An air cylinder has to pull on a thin-walled steel tube, and the wall alone can't hold its thread. We need an anchor in the tube. It belongs to the moving jaw of a brick clamp, which has two such cylinders.

The tube is a 120 × 40 mm box with 3 mm walls and 6 mm corner radii. The cylinder's axis crosses it through the 40 mm depth, 20 mm from one narrow side. The cylinder ends in a coupler with an M20 × 1.5 stud, 30 mm long, whose shoulder comes to rest 4 mm in front of the tube. The pull is 2,270 N in work and 2,720 N at full line pressure, several times a minute. The coupler must unscrew for service; the anchor may stay for good. 600 a year.

A round plug through both walls spreads the pull over the whole depth of the tube, where a nut plate on one wall would bend it. S235 bar welds easily and is strong enough.

The diameter is 28 mm. That leaves 4 mm of steel round the M20 thread, and reaches 14 mm of the 20 mm to the tube's side, so the hole ends where the rounded corner begins. The length is 48 mm: 40 mm of tube and 4 mm standing out at each face. The front end is then where the coupler's shoulder rests, and both ends offer a ledge for a fillet weld all round. With 2.5 mm throats, 2,720 N loads those welds with about 6 MPa.

The thread runs right through, so the 30 mm stud is held over its full length. Welding would distort a finished thread, so the plug is sawn, welded in, and only then tapped.

The model, in OpenSCAD:

```openscad
// Booster plug.

$fn = 96;
eps = 0.01;

BOOST_PLUG = [28, 48];  // diameter, length
BOOST_RAM_THREAD = 20;  // M20 x 1.5, tapped through

module round_bar(d, long) {
    cylinder(d = d, h = long);
}

difference() {
    round_bar(BOOST_PLUG[0], BOOST_PLUG[1]);
    translate([0, 0, -eps])
        cylinder(d = BOOST_RAM_THREAD, h = BOOST_PLUG[1] + 2 * eps);
}
```
